Please design the pin on which a plating head swings through 90°, several times an hour, over an acid bath.

Measure from the left cheek's outer face. The hinge block is 100 mm wide, with a 52 mm gap in its middle. Each cheek has a flush PEEK bush, 16 mm outside and 12 mm inside. The head's tongue fills the gap: 48 mm wide, bored 12 mm, with a 2 mm friction washer on either side.

Beyond the right cheek come an M10 washer of 2 mm, disc springs that take 3.5 mm when compressed, and an M10 lock nut 11.4 mm high. The springs must draw the cheeks onto the friction washers with 1480 N, which keeps the head where it is left. The nut drags as it is turned.

Across the pin act the head's 8.5 kg and a gas spring's 375 N, together 460 N. Mist and rinse water reach it. Quantity: 24 a year.

This pin does two jobs: it is the head's axle, and it is the bolt that clamps the hinge. It is turned from 316L bar and passivated, since acid mist would soon get through plating.

- **Shank.** 11.94 mm runs in the 12 mm bores with 0.06 mm of play. With the bushes' middles 76 mm apart and the load spread over the 48 mm tongue, bending is 460 N x 13 mm / 167 mm³ = 36 MPa.
- **Shoulder.** The shank ends 98 mm from the head, 2 mm inside the right cheek. The washer therefore presses on the cheek; on a shank longer than 100 mm it would stop at the shoulder and clamp nothing.
- **Thread.** M10 reaches 20 mm past the cheek, 3 mm beyond the nut. The springs' pull gives 1480 N / 58 mm² = 26 MPa.
- **Head.** At 20 mm it reaches over the 16 mm bush onto the cheek. Two flats, 17 mm apart, let a spanner hold it against the dragging nut.

The part in OpenSCAD (millimetres):

```openscad
// Hinge pin. Its nut draws the cheeks onto the friction washers

$fn = 96;

BLOCK_W = 100;
HINGE_PIN_L = BLOCK_W + 20;
HINGE_PIN_D = 12;
HINGE_THREAD = 10;
PIN_HEAD = [20, 5];
PIN_FLATS = 17;
PIN_PLAY = 0.06;
CHAMFER = 1;

eps = 0.01;

head_d = PIN_HEAD[0];
head_t = PIN_HEAD[1];

module spanner_flats(across, z0, z1) {
    for (side = [-1, 1])
        translate([0, side * (across + 10) / 2, (z0 + z1) / 2])
            cube([2 * across, 10, z1 - z0 + 2 * eps], center = true);
}

module turned_pin() {
    shank_r = (HINGE_PIN_D - PIN_PLAY) / 2;
    thread_r = HINGE_THREAD / 2;
    head_r = head_d / 2;

    rotate_extrude()
        polygon([
            [0, -HINGE_PIN_L],
            [thread_r - CHAMFER, -HINGE_PIN_L],
            [thread_r, -HINGE_PIN_L + CHAMFER],
            [thread_r, 2 - BLOCK_W],
            [shank_r, 2 - BLOCK_W],
            [shank_r, 0],
            [head_r, 0],
            [head_r, head_t - CHAMFER],
            [head_r - CHAMFER, head_t],
            [0, head_t]
        ]);
}

difference() {
    turned_pin();
    spanner_flats(PIN_FLATS, 0, head_t);
}
```
